- Opening driver's door of a 1/14 dump truck, flush in a 1 mm steel cab wall. Opened by hand to 160°.
- Datum: hinge pin line x = 0, z = 0 at the lower hinge's centre; x forward.
- Wall opening, corners in order: (0, -16), (13, -16), (24, -21), (57, -21), (46.5, 77.5), (24, 81), (0, 81.5). The last two edges blend with a 150 mm radius. The corner at (57, -21) is rounded by 1 mm, the one at (46.5, 77.5) by 2 mm.
- Two hinges, centred at z = 0 and 66.5. Each leaf has two M1.6 screws, 3 mm from the pin and 2.3 mm above and below centre.
- Block magnet 12 high and 6 wide behind the wall at (55.5, -7), half under the door's front edge. It keeps the door shut.
- Inside: a 1 mm clear pane on M2 screws at (23.5, 76) and (27, 11.5). Outside: a trim panel with the grip, on M1.6 screws at (24, -3.5) and (24, 1).
- The driver's seat should be easy to see. Outdoors; 120 a year.

The magnet settles the material: the door itself has to be steel for it to hold. It is laser-cut from 1 mm DC01, the same thickness as the wall, so both faces lie flush, and painted.

The outline is the wall's opening drawn in by 0.3 mm all round. That leaves room for paint and keeps the gap thin.

The window takes most of the upper part. The rim is nearly 6 mm wide at the hinge side, where the screws sit, and about 5 to 6 mm at the front, but only 3 to 4 mm along the top.

The pane's screws fall at the edge of the window, so a 4.6 mm round lug grows into the opening at each and carries an M2 thread. Hinge and trim screws go into M1.6 threads cut straight in the sheet. At hand loads, 1 mm of thread is enough, and these screws need no nuts.

CAD program (CadQuery, mm):

```python
"""Cab door, in the truck's coordinates: the brief's datum lies at x = 139, z = 145.5. The outer face is y = 0, the cab's inside toward -y."""

import cadquery as cq

Z = cq.Vector(0, 0, 1)
SIDE = "XZ"
PANEL = 1
DOOR_GAP = 0.3
HINGE_HOLES = (3, 2.3)
DOOR_X = 139
DOOR_HINGES = (145.5, 212)
DOOR = [(DOOR_X, 129.5), (152, 129.5), (163, 124.5), (196, 124.5, 1), (185.5, 223, 2), (163, 226.5, 150), (DOOR_X, 227)]
DOOR_PANEL_SCREWS = [(163, 142), (163, 146.5)]
# opening, and the two screws of its pane
WINDOW, PANE_SCREWS = [(145, 160), (186.5, 153), (180.5, 220.5), (145, 223)], [(162.5, 221.5), (166, 157)]


def shifted(points, by):
    """Each corner moved so that every side lies `by` further to its left."""
    out = []
    for k, p in enumerate(points):
        here = cq.Vector(*p[:2])
        back, on = cq.Vector(*points[k - 1][:2]), cq.Vector(*points[(k + 1) % len(points)][:2])
        n1, n2 = Z.cross(here - back).normalized(), Z.cross(on - here).normalized()
        moved = here + (n1 + n2) * (by / (1 + n1.dot(n2)))
        out.append((moved.x, moved.y, *p[2:]))
    return out


def hinge_holes(x, heights, way):
    return [(x + way * HINGE_HOLES[0], z + s * HINGE_HOLES[1]) for z in heights for s in (-1, 1)]


def circles(points, d):
    return cq.Workplane(SIDE).pushPoints(points).circle(d / 2).extrude(PANEL)


corners = shifted(DOOR, DOOR_GAP)
door = cq.Workplane(SIDE).polyline([p[:2] for p in corners]).close().extrude(PANEL)
for x, z, r in [p for p in corners if len(p) > 2]:
    door = door.edges(cq.selectors.NearestToPointSelector((x, -PANEL / 2, z))).fillet(r)

# Cuts an opening and leaves a tapped lug for each screw of its pane.
opening = cq.Workplane(SIDE).polyline(WINDOW).close().extrude(PANEL).edges("|Y").fillet(1.2)
door = door.cut(opening).union(circles(PANE_SCREWS, 4.6)).cut(circles(PANE_SCREWS, 2))

door = door.cut(circles(hinge_holes(DOOR_X, DOOR_HINGES, 1) + DOOR_PANEL_SCREWS, 1.6))

result = door
```
